Three rings turn about one upright axis, each driven by a gear wheel far below it. This is the top ring with its drive shaft, the innermost. Depths are from the ring's top.
- On top: a flange 44 mm across with a 27.98 × 0.8 mm pilot, three M2.5 screws at 60°, 180° and 300° from the arm and a 3 mm dowel at 120°, all on a 34 mm circle.
- Inside: a bearing 10 × 19 × 5 mm from 1 mm down, on a 0.6 mm shim, and a fixed 10 mm tube through everything.
- Outside: the next ring starts at 9 mm. It runs on this shaft by two bearings of 17 mm bore, at 9 to 13 and 72.5 to 76.5 mm; between them its bore is 17.5 mm.
- Wheel: 15 mm bore with a flat on the arm's side, 6.8 mm from the axis, pressed on against a shoulder at 76.55 mm. A bearing inside it begins at 84 mm.
- Arm: a foot 20 × 8.5 mm, 19.5 mm from the axis, with one M4 screw and two 3 mm dowels 14.4 mm apart.
- Peak: 3.1 N m of torque, and 280 N sideways 40.5 mm above the ring.
- 100 a year.

Any joint between ring and shaft would add run-out to every bearing outside it, so both are turned in one from bar. The side load makes 280 × 44 = 12,300 N mm at the upper bearing. A shaft of 17 mm with a 10.8 mm bore has 404 mm³, which gives about 30 MPa. The web that joins ring and shaft under the bearing's seat is less than 2 mm thick and sees more. I therefore use aluminium 7075, whose threads also hold better than those of softer grades.

The ring is 8.5 mm high and leaves 0.5 mm to the next. Under it the shaft is 17.01 mm, tight for the upper bearing. Below that it drops to 16.98 mm, so the lower bearing slides on during assembly. The end is 15.03 mm, a press fit for the wheel, with a milled flat to carry the torque. It stops at 83.5 mm, short of the wheel's bearing.

The bearing seat in the top is 5.6 mm deep, for bearing and shim. Its floor is relieved inside 16 mm, so that only the outer ring is supported. Flats, M4 thread and dowel holes are milled in one set-up, so arm and wheel keep their angle.

The model, in FreeCAD:

```python
"""Inner sleeve. Z is the rings' axis and points up, the arm is on X. The origin lies 40.5 mm above the ring's top, where the side load acts, so a depth d in the brief is z = -40.5 - d."""

import math
import FreeCAD as App
import Part
from FreeCAD import Vector

TAP_D = 2.5
LEAD_IN = 0.3
PIVOTS = (180, 300, 60)  # one angle for each ring, counted like those of the flange's holes below; the ring's arm stands a quarter turn clockwise from it
EDGE = 0.5
DOWEL_D = 3
DOWEL_TIGHT, DOWEL_FREE = DOWEL_D - 0.02, DOWEL_D + 0.02
ARM_HEEL = 1.5
ARM_FOOT = 19.5
ARM_FOOT_HEIGHTS = (8.5, 10, 12)
ARM_DOWEL_PITCH, ARM_DOWEL_IN, ARM_THREAD, ARM_DRILLED = 14.4, 4, 6.6, 7.7  # two dowels place it
RING_OUT, RING_GAP = 44, 0.5
RING_TOP, RING_HEIGHTS = -40.5, (8.5, 16, 16)
RING_TOPS = [RING_TOP - sum(RING_HEIGHTS[:k]) - k * RING_GAP for k in range(3)]
RING_UNDERS = [top - high for top, high in zip(RING_TOPS, RING_HEIGHTS)]
FLANGE_PILOT_D = 28
FLANGE_RECESS = 1
FLANGE_PCD, FLANGE_SCREWS, FLANGE_DOWEL, FLANGE_THREAD, FLANGE_DOWEL_IN = 34, (30, 150, 270), 210, 6.5, 5.7
SLEEVE_BEARINGS = [(10, 19, 5), (17, 23, 4), (25, 32, 4)]  # 6800, 6703, 6705
SLEEVE_BORES, SEAT_RELIEFS, RACE_STEP, OUTER_NECK = (10.8, 17.5, 26), (16, 21, 29.5), 1.4, 33
SEAT_PRESS = 0.01
SEAT_SLIP = 0.02
END_FLOAT = 0.05
BEARING_SHIM = 0.6  # under each upper bearing's outer ring; it is picked to the measured stack from 0.3 to 1.2, in steps of 0.02, so that the pair keeps 0.03 to 0.05 of float
BEARING_TOPS = [RING_TOP - FLANGE_RECESS, *RING_TOPS[1:]]
WHEEL_H = 12
WHEEL_BORES = (15, 21.6, 30)
WHEEL_PRESS = 0.03
WHEEL_FLAT = 0.7
WHEEL_PITCH = WHEEL_H + RING_GAP
LID_T = 5
LID_SPIGOT = 1.5
CASE_TOP = RING_UNDERS[2] - ARM_HEEL - 1 - LID_T
WHEEL_TOPS = [CASE_TOP - 2 * LID_SPIGOT - (2 - k) * WHEEL_PITCH for k in range(3)]
WHEEL_UNDERS = [top - WHEEL_H for top in WHEEL_TOPS]


def polar(r, angle):
    return r * math.cos(math.radians(angle)), r * math.sin(math.radians(angle))


def turn_profile(points):
    """Revolves (r, z) about Z."""
    corners = [Vector(r, 0, z) for r, z in points]
    section = Part.Face(Part.makePolygon(corners + corners[:1]))
    return section.revolve(Vector(0, 0, 0), Vector(0, 0, 1), 360)


def tapped_hole(at, inward, d, pitch, thread, drilled):
    """A blind thread from that place inward, with the tap drill's hole beyond it."""
    return [
        Part.makeCylinder(d / 2, thread, at, inward),
        Part.makeCylinder((d - pitch) / 2, drilled, at, inward),
    ]


def dowel_hole(at, inward, d, depth):
    """A dowel's hole from that place inward, with the drill's hole beyond it."""
    return [
        Part.makeCylinder(d / 2, depth + 0.3, at, inward),
        Part.makeCylinder((DOWEL_D - 0.2) / 2, depth + 0.9, at, inward),
    ]


ARM_SCREW_Z = [under + high / 2 for under, high in zip(RING_UNDERS, ARM_FOOT_HEIGHTS)]
ARM_DOWELS = [(side * ARM_DOWEL_PITCH / 2, 0) for side in (1, -1)]
WHEEL_SEATS = [top + (RING_GAP - END_FLOAT) * (k < 2) for k, top in enumerate(WHEEL_TOPS)]  # the shoulders that the wheels are pressed against
SLEEVE_ENDS = [under + size[2] + RING_GAP for under, size in zip(WHEEL_UNDERS, SLEEVE_BEARINGS)]


def bearing_seat(k, z, inward, shim=0.0):
    """(r, z) from the mouth at z of the seat for sleeve bearing k to its floor."""
    r, width = SLEEVE_BEARINGS[k][1] / 2, SLEEVE_BEARINGS[k][2] + shim
    return [(r + LEAD_IN, z), (r, z + inward * LEAD_IN), (r, z + inward * width)]


def sleeve_outside(k):
    """(r, z) of sleeve k from the top of its ring down to its end."""
    r, top, under, edge = RING_OUT / 2, RING_TOPS[k], RING_UNDERS[k], LEAD_IN if k == 0 else EDGE
    ring, shaft, end = [(r - edge, top), (r, top - edge), (r, under + EDGE), (r - EDGE, under)], [(OUTER_NECK / 2, under)], (WHEEL_BORES[k] + WHEEL_PRESS) / 2
    if k < 2:
        bore, _, width = SLEEVE_BEARINGS[k + 1]
        step, tight, seat = (bore + RACE_STEP) / 2, (bore + SEAT_PRESS) / 2, RING_TOPS[k + 1]
        shaft = [(step, under), (step, seat), (tight, seat), (tight, seat - width), ((bore - SEAT_SLIP) / 2, seat - width - LEAD_IN)]
    return [*ring, *shaft, (shaft[-1][0], WHEEL_SEATS[k]), (end, WHEEL_SEATS[k]), (end, SLEEVE_ENDS[k] + LEAD_IN), (end - LEAD_IN, SLEEVE_ENDS[k])]


def sleeve_inside(k):
    """(r, z) from the top of its ring down to its bore; the shim on the seat's floor touches the bearing's outer ring only. The top ring has a recess that centres the flange's pilot."""
    seat = bearing_seat(k, BEARING_TOPS[k], -1, shim=BEARING_SHIM)
    floor, recess = seat[-1][1], [(FLANGE_PILOT_D / 2 + LEAD_IN, RING_TOP), (FLANGE_PILOT_D / 2, RING_TOP - LEAD_IN), (FLANGE_PILOT_D / 2, BEARING_TOPS[0])] * (k == 0)
    return [*recess, *seat, (SEAT_RELIEFS[k] / 2, floor), (SEAT_RELIEFS[k] / 2, floor - RING_GAP), (SLEEVE_BORES[k] / 2, floor - RING_GAP)]


def flange_holes(heading):
    """The places of the flange's screws and of its dowel, for a piece whose X points that way."""
    return [polar(FLANGE_PCD / 2, angle - heading) for angle in FLANGE_SCREWS], polar(FLANGE_PCD / 2, FLANGE_DOWEL - heading)


k = 0

sleeve = turn_profile([*sleeve_outside(k), (SLEEVE_BORES[k] / 2, SLEEVE_ENDS[k]), *sleeve_inside(k)[::-1]])

seat = Vector(ARM_FOOT, 0, ARM_SCREW_Z[k])
foot_height = ARM_FOOT_HEIGHTS[k] + 2 * EDGE
cuts = [Part.makeBox(5, RING_OUT, foot_height, seat - Vector(0, RING_OUT / 2, foot_height / 2))]  # flat for the arm's foot
for y, z in ARM_DOWELS:
    cuts += dowel_hole(seat + Vector(0, y, z), Vector(-1, 0, 0), DOWEL_FREE, ARM_DOWEL_IN)
cuts += tapped_hole(seat, Vector(-1, 0, 0), 4, 0.7, ARM_THREAD + (k == 2), ARM_DRILLED)

cuts.append(Part.makeBox(2, RING_OUT, WHEEL_H, Vector(WHEEL_BORES[k] / 2 - WHEEL_FLAT, -RING_OUT / 2, WHEEL_SEATS[k] - WHEEL_H)))  # flat for the wheel

if k == 0:
    screws, dowel = flange_holes(PIVOTS[0] - 90)
    for at in screws:
        cuts += tapped_hole(Vector(*at, RING_TOP), Vector(0, 0, -1), TAP_D, 0.45, FLANGE_THREAD, RING_HEIGHTS[0])
    cuts += dowel_hole(Vector(*dowel, RING_TOP), Vector(0, 0, -1), DOWEL_TIGHT, FLANGE_DOWEL_IN)

for tool in cuts:
    sleeve = sleeve.cut(tool)

result = sleeve.removeSplitter()
Part.show(result)
```
